This is the upper half of the lower-leg link of a walking orthosis; we build two a year. Distances count down from the knee axis.

- A steel tongue, 25.1 mm square, comes down from the knee to 106. It has M6 threads at 68 and 97 and an 8 mm dowel hole at 82.5, on the outer side. A block that straddles a 38 mm wide link is screwed on there, through your part.
- Above 32 the space belongs to the knee's fork.
- From below, a 25 mm square bar slides in. Its upper end stands between 160 and 210, in steps of 10. An M6 knob locks it at 225, from front or rear.
- A calf cuff takes two M5 screws at 115 and 135 on the inner side.
- A sensor's bracket takes two at 127 and 147 on the outer side.

The knee's torque bends it with 60 N m at most. It should be light.

The link has to be 38 mm wide outside and guide a 25 mm bar inside. Square 6061-T6 tube, 38 mm with a 6.35 mm wall, has a 25.3 mm opening and does both as it comes from stock. It is sawn to 273 mm, from 32 to 305 under the knee, and drilled. With the bar at its lowest setting, 95 mm of it are still inside.

The wall is also thick enough for M5 threads, so cuff and sensor bracket need no nuts inside the tube.

Two 6.6 mm holes let the block's screws through to the tongue. An 8 mm hole takes the dowel that carries the pull along the link. The knob's hole is 6.1 mm, front to rear. A row of 6.5 mm sight holes, 10 mm apart, shows where the bar's end stands. They leave a section modulus of about 6,200 mm³: 60 N m give 10 MPa.

CAD program (CadQuery, mm):

```python
"""Shank sleeve."""

import cadquery as cq

CLEAR = {3: 3.4, 4: 4.5, 5: 5.5, 6: 6.6, 8: 9, 10: 11, 12: 13.5}  # ISO 273, medium
LINK_START = 32  # from a joint's axis to the bar or sleeve next to it
SLEEVE = 38
SLEEVE_WALL = 6.35
INDEX_HOLE, INDEX_PITCH = 6.1, 10
SHANK_SLEEVE_END = 305
SHANK_KNOB = 225
SADDLE_SCREW_Z = 29
DOWEL_D = 8
NEAR_RODS = 68
CUFF_SCREW_Z = 10
CUFFS = {"Thigh": (91, 125, 172), "Knee": (78, 70, 315), "Calf": (57, 80, 125), "Ankle": (48, 60, 328)}
IMU_DOWN = 137


def box_tube(w, h, wall, r, length):
    """A length of rectangular tube along z."""
    return (
        cq.Workplane("XY")
        .box(w, h, length, centered=(True, True, False))
        .edges("|Z")
        .fillet(r)
        .faces(">Z")
        .workplane(origin=(0, 0, length))
        .rect(w - 2 * wall, h - 2 * wall)
        .cutThruAll()
    )


def holes(body, side, points, d, depth=None):
    return body.copyWorkplane(side).pushPoints(points).hole(d, depth)


def cuff_screws(cuff):
    return [CUFFS[cuff][2] + s * CUFF_SCREW_Z for s in (-1, 1)]


FRONT = cq.Workplane("XZ", origin=(0, -SLEEVE / 2, 0))
RIGHT = cq.Workplane("YZ", origin=(SLEEVE / 2, 0, 0))
LEFT = cq.Workplane("ZY", origin=(-SLEEVE / 2, 0, 0))  # local x runs up the sleeve


def link_sleeve(end, knob, cuff, block_screws):
    """The outer half of a link, standing on its lower end. Distances count down from the joint."""
    body = box_tube(SLEEVE, SLEEVE, SLEEVE_WALL, 2, end - LINK_START)
    body = holes(body, FRONT, [(0, end - knob)], INDEX_HOLE)
    body = holes(body, FRONT, [(0, end - down) for down in range(45, knob - 15, INDEX_PITCH)], 6.5)  # sight holes
    body = holes(body, RIGHT, [(0, end - NEAR_RODS + k * SADDLE_SCREW_Z) for k in block_screws], CLEAR[6], SLEEVE_WALL)
    body = holes(body, RIGHT, [(0, end - NEAR_RODS + sum(block_screws) * SADDLE_SCREW_Z / 2)], DOWEL_D)
    return holes(body, LEFT, [(end - down, 0) for down in cuff_screws(cuff)], 5, SLEEVE_WALL)


sleeve = link_sleeve(SHANK_SLEEVE_END, SHANK_KNOB, "Calf", (-1, 0))
sleeve = holes(
    sleeve, RIGHT, [(0, SHANK_SLEEVE_END - IMU_DOWN + s * CUFF_SCREW_Z) for s in (-1, 1)], 5, SLEEVE_WALL
)

result = sleeve
```
